A third of the way back, on either side of a machine's open working space, a post carries the overhanging head; 120 are needed a year. It fills the 482 mm between a steel table and the underside of a 40 mm wide head rail. An M8 screw comes up 18 mm through the table and another comes down 20.5 mm from the rail, both on the post's axis. Guards, a window and side panels are screwed to its front, inner and rear faces at different heights. The right-hand post also carries a monitor arm on its outer face, with M5 screws 305 and 405 mm above the table. Arm and screen weigh 4.5 kg and can reach 450 mm from the post's axis.

On the right-hand post all four faces carry something, so this is T-slot profile: 40 mm wide to match the head rail, in 6063-T6, sawn to 482 mm and anodised. No face needs drilling, and the left and right posts are the same piece.

Both ends are tapped M8 in the core, 24 mm deep, which leaves room beyond the longer screw's 20.5 mm.

The monitor is the load that bends it. At full reach, 4.5 kg x 9.81 x 0.45 m is 20 N m. Even if one section took all of that, a modulus of about 5,800 mm³ would keep it to 3.4 MPa.

The part in build123d (millimetres):

```python
"""Mid post."""

from functools import cache
from itertools import product as combinations
from build123d import *

UP = (0, 0, 1)
DOWN = (0, 0, -1)
RIGHT = (1, 0, 0)
CUT = Mode.SUBTRACT
LOW = (Align.CENTER, Align.CENTER, Align.MIN)


def step(point, way, distance):
    return tuple(p + w * distance for p, w in zip(point, way))


def at(x, y, z, way, slot=None):
    """Spots on a grid: a point, the way that a screw or pin goes in, and the run of the profile slot that it meets."""
    return [(point, way, slot) for point in combinations(*[v if isinstance(v, (list, tuple)) else [v] for v in (x, y, z)])]


HOOD = 40
SLOT, LIP, SLOT_DEEP, SLOT_WIDE, CORE = 8.2, 4.5, 12.2, 20, 6.8  # T-slot 8, core for M8
KEY_HOLE = 6
TABLE_Z = (793, 805)
TABLE = TABLE_Z[1]
HEAD_Z = 1287
PEG = 7
PEG_L = 7
PRESS = -0.02


def facing(point, way, x=None):
    """A place whose z axis points that way."""
    return Plane(point, x_dir=x or (UP if abs(way[0]) > 0.9 else (way[1], -way[0], 0) if abs(way[1]) > 0.9 else RIGHT), z_dir=way).location


def symmetric(points):
    """The right half of an outline, and its mirror image."""
    return points + [(-point[0], *point[1:]) for point in reversed(points)]


def rounds(spots, d, length, start=0, mode=Mode.ADD):
    with Locations(*[facing(step(point, way, start), way) for point, way, _ in spots]):
        Cylinder(d / 2, length, align=LOW, mode=mode)


def holes(spots, d, depth, start=0):
    rounds(spots, d, depth, start, CUT)


def slot_section(width):
    face, floor = width / 2, SLOT_WIDE / 2 - 4.7
    return symmetric([(SLOT / 2, face + 1), (SLOT / 2, face - LIP), (SLOT_WIDE / 2, face - LIP), (SLOT_WIDE / 2, face - 7), (floor, face - SLOT_DEEP)])


@cache
def profile_section(width):
    with BuildSketch() as section:
        RectangleRounded(width, width, 3)
        with PolarLocations(0, 4):
            Polygon(*reversed(slot_section(width)), align=None, mode=CUT)
        Circle(CORE / 2, mode=CUT)
        with GridLocations(width / 2 + 11, width / 2 + 11, 2, 2):
            Rectangle(width / 2 - 15, width / 2 - 15, mode=CUT)
    return section.sketch


width = HOOD
length = HEAD_Z - TABLE
tapped_ends = [UP, DOWN]
thread = 24
key_holes = ()
capped = False

with BuildPart() as bar:
    extrude(profile_section(width), length)
    for way in tapped_ends:
        holes(at(0, 0, length * (way == DOWN), way), 8, thread)
    for z, way in key_holes:
        holes(at(0, 0, z, way), KEY_HOLE, width, -width / 2)
    if capped:
        holes(at(0, 0, length, DOWN), PEG + PRESS, PEG_L + 2)

result = bar.part
```
